We want a robot vacuum's filter to come out as one cartridge, by hand, for washing. Design the frame that carries it in the rear wall of the dust container.

Datum: centre of the container's window, on its outer face.

- Window: 88.4 × 30.4 mm with 3.2 mm corners. A silicone sleeve seals between window and frame and needs 1.2 mm all round.
- Contents, from the dust side outward: a foam pad 3 mm thick, then a pleated paper pack of class H11, 83 × 25 × 10 mm, with a card rim.
- Behind the container, 3.55 mm from its face, stands a fixed duct with a 3 mm foam gasket, 92 × 34 mm outside and 82 × 24 mm inside. The container slides down past it with the frame in place.
- For a fingertip, the container's face is recessed from 46.4 to 61 mm right of centre.
- Beside the duct, close behind the container's face, a fixed wall begins 51.3 mm right of centre.

The air first came through an inlet of 616 mm²; don't choke it. Suction is up to 5,000 Pa. Volume: 100,000 a year.

The frame is a shallow tray of moulded PC-ABS, which stands washing. Its body is 86 × 28 mm and 14 mm deep, with 1.5 mm walls. That leaves the sleeve its 1.2 mm and takes foam and pleats as a push fit.

The pack as specified does not stand washing: water spoils its paper and card. For a cartridge that is washed whole, the pack's designer is asked for one in polyester fleece with a PTFE membrane and a plastic rim, 83 × 25 × 10 mm as now and washable at class H11; plain fleece would let fine dust through. The tray takes either. Until the new pack comes, the paper one has to come out first, and only tray and foam may be washed.

The tray's floor faces the dust and keeps the foam in. Four windows of 18 × 21 mm open about 1,500 mm², two and a half times the inlet's area. The bars between them are 2.5 mm wide.

Suction pulls the pack toward the duct with 5,000 Pa × 83 × 25 mm = 10 N. The push fit and the duct's rim, which overlaps the pack by only 0.5 mm on each side, must hold it; this is to be tested.

A flange, 1.5 mm thick, rests on the container's face and squeezes the duct's gasket from 3 to 2.05 mm. Its edge is chamfered by 1.1 mm, to slide over the foam. A tab on the right ends 50.6 mm from the centre, so 4.2 mm of it overhang the recess for a fingernail, and it clears the fixed wall by 0.7 mm.

The foam stands 0.95 mm in the flange's way, so a chamfer of 0.8 mm would leave 0.15 mm of square edge to butt against it, and a tab with square edges would drag on the foam's outermost 1.5 mm. A square mouth would catch too: the pack lies deeper than the flange's face, so the foam springs back into the mouth, whose upper edge then meets up to 0.95 mm of it on the way down. So mouth and tab are chamfered by 1.1 mm all round, like the flange. Round the mouth, that leaves a flat 1.9 mm wide for the gasket.

CAD program (CadQuery, mm):

```python
"""Filter frame."""

import cadquery as cq

BORE_DRAFT = 0.6
FILTER_W = 86
FILTER_H = 28
FILTER_DEPTH = 14
FILTER_FLANGE = 1.5


def filter_outline(grow, corner=2):
    return cq.Sketch().rect(FILTER_W + 2 * grow, FILTER_H + 2 * grow).vertices().fillet(corner)


FRAME_WALL = 1.5
FOAM_BEVEL = 1.1  # on all edges that cross the duct's gasket, which stands 0.95 in their way


def make_filter_frame():
    """Pushed into the container's rear wall, and pulled out by its tab for washing. Here z points out of the container, and y up."""
    flange = (
        cq.Workplane("XY")
        .placeSketch(filter_outline(2.6, 3))
        .extrude(FILTER_FLANGE)
        .faces(">Z")
        .edges()
        .chamfer(FOAM_BEVEL)  # it slides down over the duct's gasket
    )
    tab = (
        cq.Workplane("XY")
        .center(FILTER_W / 2 + 3.3, 0)
        .rect(8.6, 16)
        .extrude(FILTER_FLANGE)
        .edges("|Z")
        .fillet(1.5)
        .faces(">Z")
        .edges()
        .chamfer(FOAM_BEVEL)
    )
    body = cq.Workplane("XY").placeSketch(filter_outline(0)).extrude(-FILTER_DEPTH, taper=BORE_DRAFT)

    top = cq.Workplane("XY", origin=(0, 0, FILTER_FLANGE))
    bore = top.placeSketch(filter_outline(-FRAME_WALL, 1)).extrude(
        FRAME_WALL - FILTER_DEPTH - FILTER_FLANGE, taper=BORE_DRAFT
    )
    # the mouth's bevel
    mouth = top.placeSketch(filter_outline(FOAM_BEVEL - FRAME_WALL, 1 + FOAM_BEVEL)).extrude(
        -FOAM_BEVEL - 0.1, taper=45
    )
    bars = (
        cq.Sketch()
        .rarray((FILTER_W - 4) / 4, 1, 4, 1)
        .rect(18, FILTER_H - 7)
        .reset()
        .vertices()
        .fillet(1.5)
    )
    windows = cq.Workplane("XY").placeSketch(bars).extrude(-FILTER_DEPTH)

    return flange.union(tab).union(body).cut(bore).cut(mouth).cut(windows)


result = make_filter_frame()
```
